The shelf carries a delivery robot's load bin; 3,000 a year. Datum: body axis, x across, y away from the door, mm.

- Four 20 mm profiles below at (±170, ±80), four above at (±165, ±55), M6 in their ends.
- Bin on top with 100 N of goods: M4 at (±105, −60), (±105, 110).
- Cheek brackets on top, with M4 nuts: (±175, −27), (±175, −17), (±149, 103), (±149, 113).
- Below, M4: mast (±44, −75), speakers (±36, 165), shell brackets (±125, 131), (±135, 131), door motor (149, −50), (149, −12). A forced door pulls 200 N down at the motor.
- Door rods end in 8 mm spigots at (±78, −114), to be located.
- Cable grommet, 30 mm hole, at (−166, 18).

Keep inside radius 206 and behind y = −130. A moving rack passes at x 146 to 158, y −124 to −98; its screw heads reach in to x = 144.3 at y = −107.

Everything meets in one plane, so a flat plate does the job: 6 mm aluminium, laser cut and anodised. Six millimetres give the M4 screws one and a half diameters of thread, so most neighbours need no nuts. Bending is small: 100 N in the middle of a 340 mm span, carried by a strip only 200 mm wide, gives 100 × 340 / 4 / 1,200 mm³ = 7 MPa. The forced door pulls close to the right-hand uprights, on a short lever.

The outline is a circle of 203 mm radius, 3 mm inside the shell, cut straight at y = −128 for the door. A notch from x = 142 outward and from y = −94 forward leaves the rack and its stile 4 mm of air, and the screw heads 2.3 mm.

The two rod holes are reamed to 8 mm, because they set the rods parallel. Profile and cheek holes are plain clearance holes, 6.6 and 4.5 mm, which leave some play to line things up.

The part in CadQuery (millimetres):

```python
"""Shelf."""

import math

import cadquery as cq

DOOR_EDGE_Y = -133.5
LINER_T = 2.5
CLEAR = {3: 3.4, 4: 4.5, 5: 5.5, 6: 6.6}
PLATE_T = 6
SHELF_R = 203
SIDES = (-1, 1)
LOWER_X, LOWER_Y, UPPER_X, UPPER_Y = 170, 80, 165, 55
LOWER_UPRIGHTS = [(s * LOWER_X, t * LOWER_Y) for t in SIDES for s in SIDES]
UPPER_UPRIGHTS = [(s * UPPER_X, t * UPPER_Y) for t in SIDES for s in SIDES]
SHEET = 2  # brackets
FOOT_HOLE = 13
FOOT_PITCH = 10
CHEEK_STAYS = [(188, -22), (162, 108)]
TOP_LUG = (130, 144)
BIN_Y = -128
BIN_SCREWS = [(s * 105, y) for y in (-60, 110) for s in SIDES]
CARRIER_Y = DOOR_EDGE_Y + LINER_T
CARRIER_X = 148
ROD_X = 78
ROD_SPIGOT = 8
BLOCK_CENTRE = 15
ROD_Y = CARRIER_Y + SHEET + BLOCK_CENTRE
MODULE = 1
TEETH = 36
PITCH_R = MODULE * TEETH / 2
PINION_Y = -81
RACK_Y = PINION_Y - PITCH_R
MOTOR_X = 131
MOTOR_FOOT = [(MOTOR_X + 18, y) for y in (-50, -12)]
MAST_Y = -88
MAST_PITCH = 88
SPEAKER_X = 36
SPEAKER_Y = 178
GROMMET_HOLE = 30
RISING_AT = (-166, 18)
SIDE_STAYS = [
    (s * (x - FOOT_HOLE), y + t * FOOT_PITCH / 2) for s in SIDES for x, y in CHEEK_STAYS for t in SIDES
]
TOP_LUGS = [(s * TOP_LUG[0] + t * FOOT_PITCH / 2, TOP_LUG[1] - FOOT_HOLE) for s in SIDES for t in SIDES]
MAST_SCREWS = [(s * MAST_PITCH / 2, MAST_Y + FOOT_HOLE) for s in SIDES]
SPEAKER_FOOT = [(s * SPEAKER_X, SPEAKER_Y - FOOT_HOLE) for s in SIDES]
RODS = [(s * ROD_X, ROD_Y) for s in SIDES]

NOTCH_X, NOTCH_Y = CARRIER_X - SHEET - 4, RACK_Y + 5  # way for the rack

outline = (
    cq.Workplane("XY")
    .moveTo(-math.sqrt(SHELF_R**2 - BIN_Y**2), BIN_Y)
    .lineTo(NOTCH_X, BIN_Y)
    .lineTo(NOTCH_X, NOTCH_Y)
    .lineTo(math.sqrt(SHELF_R**2 - NOTCH_Y**2), NOTCH_Y)
    .threePointArc((0, SHELF_R), (-math.sqrt(SHELF_R**2 - BIN_Y**2), BIN_Y))
    .close()
)

shelf = (
    outline.extrude(PLATE_T)
    .edges("|Z")
    .fillet(3)
    .faces(">Z")
    .workplane(origin=(0, 0, PLATE_T))
    .pushPoints(LOWER_UPRIGHTS + UPPER_UPRIGHTS)
    .hole(CLEAR[6])
    .pushPoints(SIDE_STAYS)
    .hole(CLEAR[4])
    .pushPoints(RODS)
    .hole(ROD_SPIGOT)
    .pushPoints([RISING_AT])
    .hole(GROMMET_HOLE)
    .pushPoints(TOP_LUGS + MAST_SCREWS + SPEAKER_FOOT + BIN_SCREWS + MOTOR_FOOT)
    .hole(4)
)

result = shelf
```
